A grease pump rides on each end of a gantry's bridge, and needs a stand on the level steel deck there. The deck has two M8 threads, 50 mm apart, in a line across the direction of travel. The pump's flat back stands upright, parallel to that line and 32 mm behind it, and is held by M6 screws on the centre line, 358 and 398 mm above the deck. Full, it weighs 4 kg, with its centre 478 mm up. On one side of the machine a small signal box is fixed below it in the same way, at 83 and 123 mm. When the bridge meets its buffers, at up to 1.25 m/s, everything is braked at up to 40 m/s² along the travel. 24 stands a year.

An angle bent from one sheet does the whole job: a foot for the deck and an upright for the pump. The question is how thick.

In a buffer stop, 4 kg x 40 m/s² = 160 N acts 478 mm up and bends the stand at its foot with 76 N m; a 6 mm upright's own 1.8 kg adds 16. The weakest place is the foot's row of screw holes, where 68 of its 86 mm of width remain. At 6 mm thick that is a section modulus of 408 mm³, which under a steady load sees about 226 MPa, against 235 for S235. At 5 mm it would be about 316 and the stand would stay bent.

The load is not steady, though. On a 6 mm stand the pump gives some 20 mm under 160 N and swings about 6 times a second, while the buffers stop the bridge in less than a tenth of a second. A load that comes on so fast can count up to double: 452 MPa, so a 6 mm stand may stay bent. At 8 mm it would still be some 270. The stand is therefore 10 mm thick: with its upright of 3 kg that is 2 x 103 N m on 1133 mm³, or about 181 MPa. It takes M6 x 20 screws for the pump and the signal box, and M8 x 25 for the deck.

The upright is 440 mm high, enough to hold the upper pump screw. The foot reaches 69 mm forward, under the pump, with its two holes 42 mm from the stand's back: the 32 mm to the pump's back, and the sheet's 10. Both pairs of M6 holes are in every stand, so one piece serves either end, with or without the signal box. It is laser-cut, bent once and painted.

CAD program (build123d, mm):

```python
"""Pump stand."""

from build123d import *

PLATE_T = 20
COLUMN_LENGTH = 3120
HEAD_Z = 2 * PLATE_T + COLUMN_LENGTH + PLATE_T
RUNWAY_H = 300
RUNWAY_Z = HEAD_Z + PLATE_T
RUNWAY_TOP = RUNWAY_Z + RUNWAY_H
SEAT_T = 16
HOST_T = 25
HOST_GAP = 41
TRUCK_Z = RUNWAY_TOP + SEAT_T + HOST_GAP
TRUCK_TOP = TRUCK_Z + HOST_T
PUMP_STAND_X, PUMP_Y, PUMP_Z, PUMP_STAND_W, PUMP_STAND_H, PUMP_STAND_T, STAND_BOLTS = -282, 72, 3920, 86, 440, 10, [(-240, 47), (-240, 97)]
BRIDGE_BOX_Z = 3685
UNIT_SCREWS = 20
CLEAR = {5: 5.5, 6: 6.6, 8: 9, 10: 11, 12: 13.5, 16: 17.5, 20: 22}
EAST, WEST, NORTH, SOUTH, UP, DOWN = (Vector(v) for v in ((1, 0, 0), (-1, 0, 0), (0, 1, 0), (0, -1, 0), (0, 0, 1), (0, 0, -1)))
HANGING = (Align.CENTER, Align.CENTER, Align.MAX)


def at(origin, up=UP, along=None):
    """A place whose z points up and whose x points along."""
    return Location(Plane(Vector(origin), x_dir=along or (NORTH if abs(Vector(up).X) > 0.9 else EAST), z_dir=up))


def bore(d, depth, places):
    """Plain holes with a flat end, or through a wall of that depth."""
    with Locations(*places):
        Cylinder(d / 2, depth, align=HANGING, mode=Mode.SUBTRACT)


def folded(fold, start, end):
    """Sheet along z, bent to a middle line; fold: its corners and the thickness, which is the inside radius too."""
    points, t = fold
    with BuildLine() as middle:
        FilletPolyline(*points, radius=1.5 * t)
    with BuildSketch() as section:
        trace(middle.edges(), line_width=t)
    with BuildPart() as p:
        extrude(Plane.XY.offset(start) * section.sketch, amount=end - start, dir=UP)
    return p.part


def angle_fold(foot, height, t):
    """An angle with its outer corner at the origin: the foot along x, the upright along y."""
    return [(foot, t / 2), (t / 2, t / 2), (t / 2, height)], t


PUMP_STAND_FOLD = angle_fold(69, PUMP_STAND_H, PUMP_STAND_T)

heights = [z + d - TRUCK_TOP for z in (PUMP_Z + 40, BRIDGE_BOX_Z) for d in (-UNIT_SCREWS, UNIT_SCREWS)]
with BuildPart() as p:
    add(folded(PUMP_STAND_FOLD, -PUMP_STAND_W / 2, PUMP_STAND_W / 2))
    bore(CLEAR[8], PUMP_STAND_T, [at((x - PUMP_STAND_X, 0, y - PUMP_Y), SOUTH) for x, y in STAND_BOLTS])
    bore(CLEAR[6], PUMP_STAND_T, [at((0, y, 0), WEST) for y in heights])

result = p.part
```
